The controller's cable plugs into the back of a pan-tilt head. This part covers the socket's soldered wires and takes the knocks there. 400 are needed a year.

Dimensions are from the housing's flat rear face, centred on the socket; the long direction is vertical.

- Two 4-40 standoffs, 25 mm apart vertically and 4.75 mm across flats, end 22.2 mm above the face.
- The DE-15 socket's flange, 30.8 x 12.5 x 0.8 mm, lies on them. Its shell points outward.
- Two jack posts, 4.8 mm high, screw into the standoffs from outside and must hold everything together.
- The plug's shell, 17.8 x 9.3 mm, has to pass.
- Wires leave the housing through two slots, 11 x 6.2 mm, centred 6.6 mm above and below the middle.
- Neighbours leave 12 mm to each side and 21.7 mm upward, where the tilt block swings past with its motor.

Standoffs and flange end 23 mm above the face, so that is the inside depth. A 1.5 mm roof on top makes the box 24.5 mm high. The jack posts pass through two 3.1 mm holes and clamp roof, flange and standoffs together, so the box needs no screws of its own.

The plug's shell goes through the roof. The opening is a D-shape, 19.1 x 10.7 mm, which leaves about 0.7 mm around the shell and a 1.5 mm web beside each post.

Outside, the box measures 40.5 x 17.5 mm with 2 mm walls. The 13.5 mm inside width takes the flange and spans both wire slots. The upper end stays 20.25 mm from the middle, 1.45 mm clear of the tilt block. Rounded outer edges shed knocks.

A mould would not pay at 400 a year, so I mill it from black ABS in two set-ups. Inner corners of 4.5 mm radius let a stiff cutter reach the full depth.

The part in FreeCAD (millimetres):

```python
"""Connector box."""

import math

import FreeCAD as App
import Part
from FreeCAD import Vector

UNC_4_40 = (2.845, 0.635, 2.25)
CLEAR = {UNC_4_40: 3.1}
BOX_WIDE = 17.5
BOX_LONG = 40.5
BOX_HIGH = 24.5
BOX_CORNER = 2.5
BOX_EDGE = 2
BOX_WALL, BOX_ROOF, BOX_INSIDE_R = 2, 1.5, 4.5
POST_PITCH = 25
SHELL = (16.3, 7.9, 2.5)
SHELL_CLEAR = 1.4  # the opening, 19.1 x 10.7, passes the 17.8 x 9.3 shell of a DE-15 plug
POSTS = [(0, i * POST_PITCH / 2) for i in (-1, 1)]


def round_uprights(prism, high, radius):
    """Fillet the upright edges of a prism that stands on z = 0."""
    uprights = [e for e in prism.Edges if abs(e.CenterOfMass.z - high / 2) < 0.001]
    return prism.makeFillet(radius, uprights)


def rounded_box(wide, long, high, radius):
    """Box with rounded upright edges, centred on the z axis."""
    block = Part.makeBox(wide, long, high, Vector(-wide / 2, -long / 2, 0))
    return round_uprights(block, high, radius)


def d_shape(high, grow=0.0):
    """Prism on the outline of a size E D-sub shell, its long side toward +x."""
    long, wide, corner = SHELL[0] + 2 * grow, SHELL[1] + 2 * grow, SHELL[2] + grow
    y_long = long / 2 + corner * (1 / math.tan(math.radians(40)) - 1)
    y_short = y_long - wide / math.tan(math.radians(80))
    outline = Part.makePolygon([
        Vector(wide / 2, -y_long, 0),
        Vector(wide / 2, y_long, 0),
        Vector(-wide / 2, y_short, 0),
        Vector(-wide / 2, -y_short, 0),
        Vector(wide / 2, -y_long, 0),
    ])
    prism = Part.Face(outline).extrude(Vector(0, 0, high))
    return round_uprights(prism, high, corner)


box = rounded_box(BOX_WIDE, BOX_LONG, BOX_HIGH, BOX_CORNER)
top_edges = [e for e in box.Edges if abs(e.CenterOfMass.z - BOX_HIGH) < 0.001]
box = box.makeFillet(BOX_EDGE, top_edges)
box = box.cut(rounded_box(BOX_WIDE - 2 * BOX_WALL, BOX_LONG - 2 * BOX_WALL, BOX_HIGH - BOX_ROOF, BOX_INSIDE_R))
box = box.cut(d_shape(BOX_HIGH, SHELL_CLEAR))  # DE-15 cut-out, rear mounted
for x, y in POSTS:
    box = box.cut(Part.makeCylinder(CLEAR[UNC_4_40] / 2, BOX_HIGH + 2, Vector(x, y, -1)))

result = box
Part.show(result)
```
